- Job: hold the rear end of a side plate on a tracked robot. The plate has the lifting eyes, so the bracket lifts part of the robot.
- Inboard it is joined permanently to a flat vertical steel frame. The plate's inner face is parallel to it, 183.6 mm further out.
- The plate is fixed with three M8 screws from outside, in a vertical column at heights 129, 179 and 229 mm above the ground.
- The eye is straight above that column. Load: 2 kN upward, acting 187.6 mm from the frame.
- The rubber track runs above and below, so the part must stay between heights 80 and 280. A roller and a sprocket leave 30 mm to each side of the screw column.
- Mud is thrown in by the track and must be able to get out.
- Needed: 120 a year.

The load is vertical, so a plate standing on edge is the stiffest simple shape. It is laser-cut from 15 mm S355, 183.6 mm long and 140 mm high. Fifteen millimetres leaves 3.5 mm on each side of the M8 threads, which are tapped 20 mm deep into the outer edge.

A solid plate would dam up mud between the two runs of the track. A window of 113.6 x 96 mm with 16 mm corners lets it through, and leaves a leg 22 mm high above and below.

Each leg carries 1 kN of shear. Its bending is 1000 N × 56.8 mm / 1210 mm³ = 47 MPa, and the overall moment adds about 5 MPa, far below the yield of S355.

The window sits toward the frame. The outer end keeps 43 mm of solid plate for the tapped holes, and the inner end 27 mm beside the weld.

The part in CadQuery (millimetres):

```python
"""Rear bracket.

x points from the frame's face out to the side plate and y up; the origin is on that face at the middle screw's height, 179 mm above the ground.
"""

import cadquery as cq

PITCH = {4: 0.7, 6: 1, 8: 1.25, 10: 1.5, 12: 1.75, 16: 2, 20: 2.5}  # ISO 261 coarse threads
CORE = {4: 3.3, 6: 5, 8: 6.8, 10: 8.5, 12: 10.2, 16: 14}  # tap drills
BUTTON = {4: (7.6, 2.2, 2.5), 8: (14, 4.4, 5)}  # ISO 7380: head, its height, key
ROLLER_PITCH = 200
REAR_ROLLER_X = -319
ROLLER_X = [REAR_ROLLER_X - k * ROLLER_PITCH for k in range(3)]
FRAME_Y = 268
WIDTH = 928
PLATE_T = 8
PLATE_Y = WIDTH / 2 - BUTTON[8][1]  # the width is over the screw heads
EARS = [(ROLLER_X[2], 388), (-208, 385)]
PLATE_SCREWS = [(EARS[0][0], [208, 258]), (EARS[1][0], [129, 179, 229])]
BRACKET_L, BRACKET_T, BRACKET_EDGE, BRACKET_TAP = PLATE_Y - PLATE_T - FRAME_Y, 15, 20, 20


def tapped(d, depth):
    """A blind tapped hole that goes down from z = 0, drilled three pitches deeper than its thread."""
    r, end = CORE[d] / 2, depth + 3 * PITCH[d]
    return (
        cq.Workplane("XZ")
        .polyline([(0, -end - 0.6 * r), (r, -end), (r, -depth), (d / 2, -depth), (d / 2, 0), (0, 0)])
        .close()
        .revolve(360, (0, 0, 0), (0, 1, 0))
    )


def bracket_holes(column):
    return [z - (column[0] + column[-1]) / 2 for z in column]


column = PLATE_SCREWS[1][1]

height = column[-1] - column[0] + 2 * BRACKET_EDGE
window = (
    cq.Workplane("XY")
    .box(BRACKET_L - 70, height - 2 * BRACKET_EDGE - 4, 2 * BRACKET_T)
    .edges("|Z")
    .fillet(16)
    .translate((BRACKET_L / 2 - 8, 0, 0))
)
bracket = cq.Workplane("XY").box(BRACKET_L, height, BRACKET_T, centered=(False, True, True)).cut(window)

hole = tapped(8, BRACKET_TAP).rotate((0, 0, 0), (0, 1, 0), 90)
for y in bracket_holes(column):
    bracket = bracket.cut(hole.translate((BRACKET_L, y, 0)))

result = bracket
```
